We need the lowest structural part of a three-wheeled indoor robot; one robot a year. It holds three gearmotors and carries everything above. Datum: floor, under the robot's centre; x right, y ahead.

- Motors: axles radial at 90°, 210° and 330°, 24 mm up. Gearboxes are 22 mm across, faces at radius 89, with a 7 x 2 mm boss and three M2 holes on a 17 mm circle, one at the top. Wheels start at radius 101.75.
- Six M3 posts stand at height 46, 81 mm out along each axle and 16 mm to either side of it.
- Power board: M3 posts at (-32, 51) and (20, 51).
- Battery: soft lithium pack, 100 mm long and 32 mm wide, centred at (37, 18), turned 23°, held by a 10 mm strap.
- Motor leads rise near radius 71 at each corner.
- Load per corner: 40 N up at radius 120, 37 N down on the posts.
- Stay 5 mm clear of the floor.

The motors need upright faces and the posts a level one, in a single robot. One laser-cut blank with bent tabs gives both without brackets or tooling. I choose 2 mm 5052-H32, which takes the 2 mm inside bends.

Each tab is 40 mm wide and reaches from height 46 down to 9. Its inner face meets the gearbox at radius 89; a 7.3 mm hole centres the boss. A 10 mm lip turns inward 2 mm below the gearbox, so the outer lower edge is a smooth bend.

Lead openings of 28 x 9 mm leave 30 mm of sheet at radius 71. There the moment is 40 x 49 - 37 x 10 = 1,600 N mm, and the stress about 80 MPa, under half of yield. Post holes are 3.4 mm. Two 13 x 3 mm slots take the strap; six more narrow slots are cut in the sheet.

The battery overhangs the right-hand long edge by 30 mm. Left as sharp as the laser cuts them, that edge and the slots could cut its wrap and start a fire. So I have the blank's outline, lead openings and slots deburred and rounded by about 0.3 mm on both faces before it is bent. The round holes are only deburred, to keep the seats of the nuts and screw heads.

The model, in CadQuery:

```python
"""Base. Bent from one blank: a motor tab with a return lip at each corner."""
# Before bending, deburr all edges and round the outline, lead openings and slots by about 0.3 mm on both faces:
# the soft battery lies on the right-hand long edge and the rims of the strap slots, and the motor leads rise through
# the openings. The model leaves this rounding out.

import math
import cadquery as cq

CORNERS = {"near": 330, "left": 210, "far": 90}
DECK_R, DECK_END, SHEET = 91, 40, 2
BASE_Z = 46
POST_R, POST_S = 81, 16
M3_CLEAR = 3.4
BEND_R, TAB_FOOT_Z, LIP, LIP_ROUND = 2, 9, 10, 4
OPENING_R, OPENING = 71, (28, 9)
GRID_TURN = 30  # the six narrow slots are set out on axes square to the right-hand long edge
SLOT_W = 3
BASE_SLOTS = [((-57, 0), (-37, 0)), ((-58, 20), (-44, 20)), ((-25, -50), (-5, -50)), ((5, -50), (21, -50)), ((-27, -29), (-14, -16)), ((0, -21), (0, -44))]
AXLE_Z = 24
MOTOR_FACE_R = DECK_R - SHEET
PILOT_HOLE = 7.3
MOTOR_PCD, MOTOR_SCREW_TURNS, M2_CLEAR = 17, (90, 210, 330), 2.4
POWER_AT = (-6, 47)
POWER_HOLES = [(-26, 4), (26, 4)]
PACK, PACK_AT, PACK_TURN = (100, 32, 18), (37, 18), 23
STRAP_X = 10
STRAP_T = 1
STRAP_SLOT = (13, 3)


def turn(angle):
    return cq.Location((0, 0, 0), (0, 0, 1), angle)


def corner(name, r=0, s=0):
    return turn(CORNERS[name]) * cq.Location((r, s, 0))


def flat(place):
    return place.toTuple()[0][:2]


GRID = turn(GRID_TURN)
POSTS = [flat(corner(c, POST_R, s)) for c in CORNERS for s in (-POST_S, POST_S)]
AT_PACK = cq.Location((PACK_AT[0], PACK_AT[1], 0)) * turn(PACK_TURN)
POWER_POSTS = [(POWER_AT[0] + x, POWER_AT[1] + y) for x, y in POWER_HOLES]
STRAP_SLOTS = [AT_PACK * cq.Location((STRAP_X, side * (PACK[1] + STRAP_T) / 2, 0)) for side in (-1, 1)]


def deck_corners(r, end):
    return [flat(corner(c, r, s)) for c in sorted(CORNERS, key=CORNERS.get) for s in (-end / 2, end / 2)]


def base_top():
    """The base between its bends."""
    top = (
        cq.Workplane("XY", origin=(0, 0, BASE_Z))
        .polyline(deck_corners(DECK_R - BEND_R - SHEET, DECK_END))
        .close()
        .extrude(-SHEET)
        .pushPoints(POSTS + POWER_POSTS)
        .circle(M3_CLEAR / 2)
        .cutBlind(-SHEET)
        .pushPoints([corner(c, OPENING_R) for c in CORNERS])
        .slot2D(OPENING[0], OPENING[1], 90)
        .cutBlind(-SHEET)
        .pushPoints(STRAP_SLOTS)
        .slot2D(*STRAP_SLOT)
        .cutBlind(-SHEET)
    )
    for (ax, ay), (bx, by) in BASE_SLOTS:
        middle = GRID * cq.Location(((ax + bx) / 2, (ay + by) / 2, 0))
        length = math.hypot(bx - ax, by - ay) + SLOT_W
        angle = math.degrees(math.atan2(by - ay, bx - ax))
        top = top.pushPoints([middle]).slot2D(length, SLOT_W, angle).cutBlind(-SHEET)
    return top


outer = BEND_R + SHEET
motor_holes = (
    cq.Workplane("YZ", origin=(MOTOR_FACE_R, 0, AXLE_Z))
    .circle(PILOT_HOLE / 2)
    .polarArray(MOTOR_PCD / 2, MOTOR_SCREW_TURNS[0], 360, len(MOTOR_SCREW_TURNS))
    .circle(M2_CLEAR / 2)
    .extrude(SHEET)
)
tab = (
    cq.Workplane("XZ")
    .moveTo(DECK_R - outer - 1, BASE_Z)
    .lineTo(DECK_R - outer, BASE_Z)
    .tangentArcPoint((outer, -outer))
    .lineTo(DECK_R, TAB_FOOT_Z + outer)
    .tangentArcPoint((-outer, -outer))
    .lineTo(DECK_R - LIP, TAB_FOOT_Z)
    .lineTo(DECK_R - LIP, TAB_FOOT_Z + SHEET)
    .lineTo(MOTOR_FACE_R - BEND_R, TAB_FOOT_Z + SHEET)
    .tangentArcPoint((BEND_R, BEND_R))
    .lineTo(MOTOR_FACE_R, BASE_Z - SHEET - BEND_R)
    .tangentArcPoint((-BEND_R, BEND_R))
    .lineTo(DECK_R - outer - 1, BASE_Z - SHEET)
    .close()
    .extrude(DECK_END / 2, both=True)
    .edges("|Z")
    .edges("<X")
    .fillet(LIP_ROUND)
    .cut(motor_holes)
)

base = base_top()
for c in CORNERS:
    base = base.union(cq.Workplane(obj=tab.val().moved(corner(c))))

result = base
```
